The driven gear of a camera head's pan axis is also the slipping member of its overload clutch.

- It turns on a stainless journal of 8.99 mm with two flats 8.2 mm apart, but only while the clutch slips.
- Two phenolic pads, 11.8 mm outside and 9.3 mm inside, press on its faces with 40 N. They stand 1.8 mm apart when the spring is at its set height.
- Pinion: stainless steel, 13 teeth, module 0.3, 20 degrees, profile shift +0.4, 2.2 mm wide, at 10.2 mm centres.
- The frame leaves a radius of 8.8 mm free.
- The clutch must slip at about 100 mN m, with steady friction.
- It runs dry in a sealed housing. We need 200 a year.

Smooth slip needs flat, plain faces, so the gear is a simple disc 1.8 mm thick with no hub or web. Brass C360 runs dry on the stainless journal without seizing, and it hobs cleanly.

The centres give 2 x 10.2 / 0.3 - 13 = 55 teeth. A shift of -0.4 balances the pinion's +0.4 and keeps the centres at 10.2 mm. The tip diameter is 16.86 mm, which stays 0.37 mm inside the frame's free radius. The tooth roots lie at 7.75 mm radius, well outside the pads' 5.9 mm, so the pads stay clear of the teeth.

The bore is 9.03 mm, 0.04 mm over the journal, with 0.2 mm chamfers that help it on. The blank is turned, then located on this bore for hobbing, so teeth and bearing share one centre.

At slip the tooth load is 100 / 8.25 = 12 N. The pads give 2 x 0.24 x 5.25 x 40 = 101 mN m.

The part in build123d (millimetres):

```python
"""Pan gear."""

import math
from build123d import *

LEAD_IN = 0.3
MODULE, BACKLASH = 0.3, 0.03
GEARS = {"pan": (55, -0.4), "tilt": (48, 0)}  # teeth and profile shift
GEAR_W = 1.8
GEAR_BORE = 9.03


def plain_ring(outside, bore, height, edge=0.1, mouth=0.15):
    """Outer and inner outline of a ring with broken edges."""
    return [(outside / 2, 0, edge), (outside / 2, height, edge)], [(bore / 2, 0, mouth), (bore / 2, height, mouth)]


GEAR_BLANKS = {axis: plain_ring(MODULE * (teeth + 2 + 2 * shift), GEAR_BORE, GEAR_W, 0, 0.2) for axis, (teeth, shift) in GEARS.items()}
DOWN = (Align.CENTER, Align.CENTER, Align.MAX)


def on_level(z, facing, spots):
    """Places (x, y) on a level face that looks up or down."""
    return [Pos(x, y, z) * Rot(0 if facing > 0 else 180, 0, 0) for x, y in spots]


def lead_ins(places, d, size=LEAD_IN):
    with Locations(*places):
        Cone(d / 2 - size, d / 2 + size, 2 * size, align=DOWN, mode=Mode.SUBTRACT)


def gear_outline(teeth, shift):
    """Involute teeth of 20 degrees, one centred on +x."""
    pitch = MODULE * teeth / 2
    base, tip, root = pitch * math.cos(math.radians(20)), pitch + (1 + shift) * MODULE, pitch - (1.25 - shift) * MODULE
    roll = lambda r: math.tan(math.acos(min(base / r, 1))) - math.acos(min(base / r, 1))
    thickness = MODULE * (math.pi / 2 + 2 * shift * math.tan(math.radians(20))) - BACKLASH
    half = lambda r: thickness / (2 * pitch) + roll(pitch) - roll(r)
    start = max(base, root)
    with BuildSketch() as outline:
        with BuildLine():
            for tooth in range(teeth):
                at = lambda r, side, k=tooth: (r * math.cos(math.tau * k / teeth + side * half(r)), r * math.sin(math.tau * k / teeth + side * half(r)))
                for side in (-1, 1):
                    ThreePointArc(at(start, side), at(tip - MODULE, side), at(tip, side))
                    if start > root:
                        Line(at(root, side), at(start, side))
                RadiusArc(at(tip, -1), at(tip, 1), -tip)
                RadiusArc(at(root, 1), at(root, -1, tooth + 1), -root)
        make_face()
    return outline.sketch


def spur_gear(blank, teeth, shift, width):
    with BuildPart() as gear:
        extrude(gear_outline(teeth, shift), width)
        bore = 2 * blank[1][0][0]
        Hole(bore / 2)
        lead_ins(on_level(0, -1, [(0, 0)]) + on_level(width, 1, [(0, 0)]), bore, blank[1][0][2])
    return gear.part


result = spur_gear(GEAR_BLANKS['pan'], *GEARS['pan'], GEAR_W)
```
